Please design the front cover of a rail-mounted 45 mm wide circuit breaker. Datum: the joint with the housing behind, on the breaker's centre; x right, y up, z forward.

- Housing: 45 x 90 mm. Barbs 3.6 mm wide stand on its flanks at y = 35.8 and -40.9 on both sides, and at y = -9.9 on the right; they catch about 3.2 mm forward.
- The nose passes a 46 mm high window; its face is at z = 32.5.
- Six terminal screws at x = -14.5, 0 and 14.5, y = ±38.5, heads 8 mm, tops at z = -5.2 when loose. A 6 mm screwdriver must reach them, a finger must not, and they must stay captive.
- Handle at (7, 0): 12 mm shank with two lugs 3.2 mm wide, 14.2 mm across, upright at OFF. It turns 90 degrees clockwise and 3 degrees the other way.
- Setting dial at (-13.3, 12.5), 7.4 mm.
- The mechanism's front plate at z = 21.5 must be held down.
- To padlock the handle at OFF, a bolt 2 mm wide slides 5 mm to the left out of its shank, as far as x = -3.8; its tip is at z = 31.
- A test slide behind the face is worked through a window at x = -13.3 to -6.2, y = -9.1 to -6. Two trip slides run sideways below the front plate, at y = -20.7 to -11.9 and z = 22.5 to 23.5; the cover guides them all.
- Two tags of 19.9 x 7 mm clip into the face at (±10, -16). A front auxiliary switch, or a blanking strip in its place, clips in above the nose, up to y = 32.4.

It is indoor switchgear and must be flame retardant. We need 300,000 a year.

The cover has to spring over five barbs, so I use unfilled, flame-retardant PA6, which gives more than a glass-filled grade. It is injection moulded with 1.5 mm walls and 0.55 degrees of draft; two side slides form the snap windows.

The nose starts 45.4 mm high at the joint and tapers, so it is about 45.2 mm where it leaves the terminal shoulders and clears the 46 mm window. Over each screw stands a tube with a 7.6 mm hole that narrows to 7.4 mm. A 6 mm screwdriver passes, while a finger and the 8 mm head don't.

The handle runs in a 12.3 mm bore. Its keyways are turned 45 degrees anticlockwise from the lugs' OFF position. The handle works 90 degrees clockwise and only 3 degrees the other way, so the lugs never meet the keyways in use. Ribs inside reach back to z = 21.5 and bear on the mechanism's plate. The dial sits in a 7.6 mm bore with a scale of seven ticks around it.

The part in CadQuery (millimetres):

```python
"""Cover. Z is measured from the breaker's back, so the brief's datum, the joint, is at z = 51.5."""

import math

import cadquery as cq

DRAFT = 0.55
WALL = 1.5
RIB = 1.2
HALF = 22.5
END = 45
NOSE = 22.6
INNER, INNER_END = HALF - WALL, END - WALL
PITCH = 14.5
POLES = (-PITCH, 0, PITCH)
SKIRT = 43.5
JOINT = 51.5
SHOULDER = 60
FACE = 84
COVER_SNAPS = ((33.7, 37.9, 54.6, 57.8), (-43, -38.8, 54.8, 57.4))
FIFTH_SNAP = (-12, -7.8, 54.6, 57.8)
COVER_SLOTS = ((18.8, 20.5, 56.6, 61.4), (-20.5, -18.8, 56.6, 61.4))
TUBE_Z, EYE_X = 50.7, -12.8
COVER_TAB, COUPLING = (2.2, 10.1, 47.7), (-3.8, -0.5, 48.3, 56.6)
BAY_TOP = 32.4
BAY_FLOOR = 57
BLANK_Y = 27
BLANK_HALF = 3.3
BLANK_CLIP = 10
TAG_H = 7
TAG_X = 10
TAG_Y = -16
TAG_CATCH = 79.5
TEST_WINDOW = (-13.3, -6.2, -9.1, -6)
LINE_RISER = 33.3
SCREW_Y = 38.5
STRAP_Z = 38.5
BIMETAL_Y = -18.5
BIMETAL_TIP = 1.8
SLIDE_Z = 74
SLIDE_T = 1
TEST_Y = (-4.5, -3.3)
DIAL = (-13.3, 12.5)
DIAL_SWEEP = 150
DIAL_TICKS = 7
DIAL_FLANGE = (79.6, 80.75)
DIAL_SEAT = 82
FRONT_Z = 72
FRAME_T = 1
FRAME_TOP = FRONT_Z + FRAME_T
HUB = (7, 0)
LOCK_TRAVEL = 5
BOLT = (-5.8, -2.9)
BOLT_HALF = 1.2
BOLT_Z = 82.5
SHANK_D = 12
BOSS_Z = 78.7
BAYONET_R = 7.1
BAYONET_HALF = 1.6
BAYONET_TURN = 45


def spot(x, y, turn=0):
    """A place in the XY plane, turned about Z."""
    return cq.Location((x, y, 0), (0, 0, 1), turn)


BOTH_ENDS = (spot(0, 0), spot(0, 0, 180))
EACH_POLE = [spot(x, 0) for x in POLES]


def rise(sketch, z0, z1, draft=None):
    """Extrudes a sketch from z0 to z1. If longer than 3 mm it narrows toward z1 by the mould's draft."""
    taper = DRAFT * (abs(z1 - z0) > 3) if draft is None else draft
    body = sketch.extrude(abs(z1 - z0), taper=taper)
    if z1 < z0:
        body = body.mirror("XY")
    return body.translate((0, 0, z0))


def block(x0, x1, y0, y1, z0, z1):
    """A rectangular pad or pocket."""
    sketch = cq.Workplane().center((x0 + x1) / 2, (y0 + y1) / 2).rect(abs(x1 - x0), abs(y1 - y0))
    return rise(sketch, z0, z1)


def disc(d, z0, z1, at=(0, 0), draft=0):
    """A round boss or hole along Z."""
    return rise(cq.Workplane().moveTo(*at).circle(d / 2), z0, z1, draft)


def placed(tool, places):
    """Copies of a solid at several places."""
    return cq.Workplane().newObject([s.moved(place) for place in places for s in tool.solids().vals()])


def window(y0, y1, z0, z1, side, depth=1.9, r=0.3):
    """An opening in a flank."""
    return (
        cq.Workplane("YZ", origin=(side * HALF, 0, 0))
        .center((y0 + y1) / 2, (z0 + z1) / 2)
        .rect(y1 - y0, z1 - z0)
        .extrude(-side * depth)
        .edges("|X")
        .fillet(r)
    )


p = block(-HALF, HALF, -END, END, JOINT, SHOULDER + 1.2)
p = p.cut(
    cq.Workplane("YZ", origin=(-HALF, 0, 0))
    .polyline([(-END, SHOULDER), (-NOSE, SHOULDER + 1.2), (-END, SHOULDER + 1.2)])
    .close()
    .extrude(2 * HALF)
)
p = p.union(block(-HALF, HALF, -NOSE - 0.1, NOSE + 0.1, JOINT, FACE))
p = p.cut(block(-25, 25, NOSE, 50, SHOULDER + 2, SHOULDER))
p = (
    p.edges()
    .filter(
        lambda e: e.Center().z > FACE - 0.1
        or (abs(e.Center().y) > INNER_END and e.Center().z > JOINT + 1)
    )
    .fillet(0.5)
)
p = p.cut(block(-INNER - 0.05, INNER + 0.05, -INNER_END, INNER_END, JOINT, SHOULDER - WALL))
p = p.union(block(-INNER - 0.5, INNER + 0.5, NOSE - 2, BAY_TOP + 1.3, SHOULDER - 1.3, BAY_FLOOR - 1.3))
p = p.cut(block(-INNER - 0.05, INNER + 0.05, WALL - NOSE - 0.1, NOSE - WALL + 0.1, JOINT, FACE - WALL))

# finger guard, wire stop and screwdriver tube of each terminal
terminals = [end * pole for end in BOTH_ENDS for pole in EACH_POLE]
nick = (
    cq.Workplane("XZ", origin=(0, END, 0))
    .polyline([(5.4, SKIRT), (6.4, SKIRT), (6.4, SKIRT + 1)])
    .close()
    .extrude(END - INNER_END)
)
guard = block(-6.3, 6.3, INNER_END, END, JOINT, SKIRT).cut(nick).cut(nick.mirror("YZ"))
stop = block(-5.6, 5.6, LINE_RISER - 0.6, LINE_RISER + 0.9, SHOULDER - WALL, STRAP_Z + 0.05)
reach = math.sqrt(4.9**2 - 3.5**2)
tube = (
    cq.Workplane()
    .moveTo(-3.5, LINE_RISER)
    .lineTo(3.5, LINE_RISER)
    .lineTo(3.5, SCREW_Y - reach)
    .threePointArc((4.9, SCREW_Y), (3.5, SCREW_Y + reach))
    .lineTo(3.5, END - 0.8)
    .lineTo(-3.5, END - 0.8)
    .lineTo(-3.5, SCREW_Y + reach)
    .threePointArc((-4.9, SCREW_Y), (-3.5, SCREW_Y - reach))
    .close()
)
for part in (guard, stop, rise(tube, SHOULDER - 1, TUBE_Z)):
    p = p.union(placed(part, terminals))
p = p.cut(placed(disc(7.6, SHOULDER + 1.2, TUBE_Z, (0, SCREW_Y), DRAFT), terminals))

# bay for a front auxiliary switch
p = p.cut(block(-HALF, HALF, NOSE, BAY_TOP, SHOULDER, SHOULDER - 1.4))
p = p.cut(block(-20.3, 20.3, NOSE, BAY_TOP, SHOULDER, BAY_FLOOR))
p = p.cut(block(-5, -1, NOSE + 1, BAY_TOP - 0.3, BAY_FLOOR, BAY_FLOOR - 1.3))
blank_clips = [spot(x, BLANK_Y) * end for x in (-BLANK_CLIP, BLANK_CLIP) for end in BOTH_ENDS]
p = p.cut(placed(block(-1.7, 1.7, BLANK_HALF - 1.5, BLANK_HALF + 0.05, BAY_FLOOR, BAY_FLOOR - 1.3), blank_clips))

tab = block(INNER + 0.05, HALF, *COVER_TAB[:2], JOINT, COVER_TAB[2])
p = p.union(tab).union(tab.mirror("YZ"))
p = p.edges("|X").filter(lambda e: abs(e.Center().z - COVER_TAB[2]) < 0.01).fillet(0.7)
for (y0, y1, z0, z1), sides in [(s, (1, -1)) for s in COVER_SNAPS] + [(FIFTH_SNAP, (1,))]:
    for side in sides:
        p = p.cut(block(side * 20.5, side * 21.7, y0 - 0.1, y1 + 0.1, JOINT, z1 + 0.1))
        p = p.cut(window(y0, y1, z0, z1, side))
for opening in (COUPLING, *COVER_SLOTS):
    for side in (1, -1):
        p = p.cut(window(*opening, side))

# Recess for two tags
p = p.union(block(-INNER - 0.5, INNER + 0.5, -INNER - 0.5, TAG_Y + TAG_H / 2 + 1.3, FACE - 1, FACE - 3.5))
p = p.cut(block(-21.4, 21.4, TAG_Y - TAG_H / 2 - 0.05, TAG_Y + TAG_H / 2 + 0.05, FACE, FACE - 1))
tag_clips = [spot(x, TAG_Y) * end for x in (-TAG_X, TAG_X) for end in BOTH_ENDS]
p = p.union(placed(block(-1.7, 1.7, TAG_H / 2, TAG_H / 2 + 1.3, FACE - 3, TAG_CATCH), tag_clips))
p = p.cut(placed(block(-1.7, 1.7, TAG_H / 2 - 1.5, TAG_H / 2 + 0.08, FACE - 1, TAG_CATCH), tag_clips))

# Handle bearing, locking lug, test window
p = p.union(disc(2 * BAYONET_R + 2.6, FACE - 1, BOSS_Z, HUB, DRAFT))
p = p.cut(disc(SHANK_D + 0.3, FACE, BOSS_Z, HUB, DRAFT))
# keyways for the handle's lugs
keyway = block(-BAYONET_HALF - 0.2, BAYONET_HALF + 0.2, -BAYONET_R - 0.2, BAYONET_R + 0.2, FACE, BOSS_Z)
p = p.cut(placed(keyway, [spot(*HUB, BAYONET_TURN)]))
# leads the bolt in, at OFF only
half = [(-5.5, 2), (-7.3, BOLT_HALF), (BOLT[0] - LOCK_TRAVEL - 0.05, BOLT_HALF)]
funnel = cq.Workplane().center(*HUB).polyline(half + [(x, -y) for x, y in half[::-1]]).close()
p = p.cut(rise(funnel, FACE, BOLT_Z - 0.3))
lug = block(-7.2, -5.3, 1.3, 2.8, FACE, FACE + 2.6).edges("|Z").fillet(0.4)
p = p.union(lug.faces(">Z").edges().fillet(0.3))
p = p.cut(block(*TEST_WINDOW, FACE, FACE - WALL))
for y in (TEST_WINDOW[2] - 0.45 - RIB, TEST_Y[1] + 0.65):  # guides of the test slide
    p = p.union(block(-16, -2.5, y, y + RIB, FACE - WALL, FACE - 3))

# Dial with its scale and stops; slots and sealing eye for a cap over it
p = p.union(disc(10.4, FACE - WALL, DIAL_SEAT, DIAL))  # its bearing
p = p.cut(disc(7.6, FACE, DIAL_SEAT, DIAL))
ticks = [spot(*DIAL, 180 + i * DIAL_SWEEP / (DIAL_TICKS - 1)) for i in range(DIAL_TICKS)]
p = p.cut(placed(block(4.2, 6.2, -0.15, 0.15, FACE, FACE - 0.15), ticks))
for turn, y0, y1 in ((15, -4.5, -1.05), (15 + DIAL_SWEEP, 1.05, 4.5)):
    p = p.union(placed(block(5.4, 6.6, y0, y1, FACE - WALL, DIAL_FLANGE[0]), [spot(*DIAL, turn)]))
p = p.cut(placed(block(-1.7, 1.7, -0.75, 0.75, FACE, FACE - WALL), [spot(-19, 16.8), spot(-4.5, 16.8)]))
eye = cq.Workplane("XZ", origin=(EYE_X, 0, FACE + 1.3))
p = p.union(block(EYE_X - 1.8, EYE_X + 1.8, -0.6, 0.6, FACE, FACE + 1.3))
p = p.union(eye.circle(1.8).extrude(0.6, both=True))
p = p.cut(cq.Workplane("XZ", origin=(EYE_X, 0, FACE + 1.3)).circle(0.9).extrude(0.6, both=True))
p = p.cut(block(EYE_X - 0.9, EYE_X + 0.9, -0.6, 0.6, FACE - WALL, FACE + 1.3))

# Ribs that hold the mechanism down and guide the trip slides
rib = block(18.8, INNER + 0.5, -4, -2.5, FACE - 1, FRAME_TOP)
p = p.union(rib).union(rib.mirror("YZ"))
for x in (-4, 15):
    p = p.union(block(x, x + WALL, 18.5, INNER + 0.5, FACE - 1, FRAME_TOP))
for x in (-15.9, 5):
    p = p.union(block(x, x + RIB, -INNER - 0.5, -9.6, FACE - 1, FRAME_TOP))
    p = p.cut(block(x - 0.5, x + 2, -20.85, -11.75, FRAME_TOP, SLIDE_Z + SLIDE_T + 0.2))
    p = p.cut(
        block(x - 0.5, x + 2, BIMETAL_Y - 0.4, BIMETAL_Y + BIMETAL_TIP + 0.4, SLIDE_Z, SLIDE_Z + 2.4)
    )

result = p
```
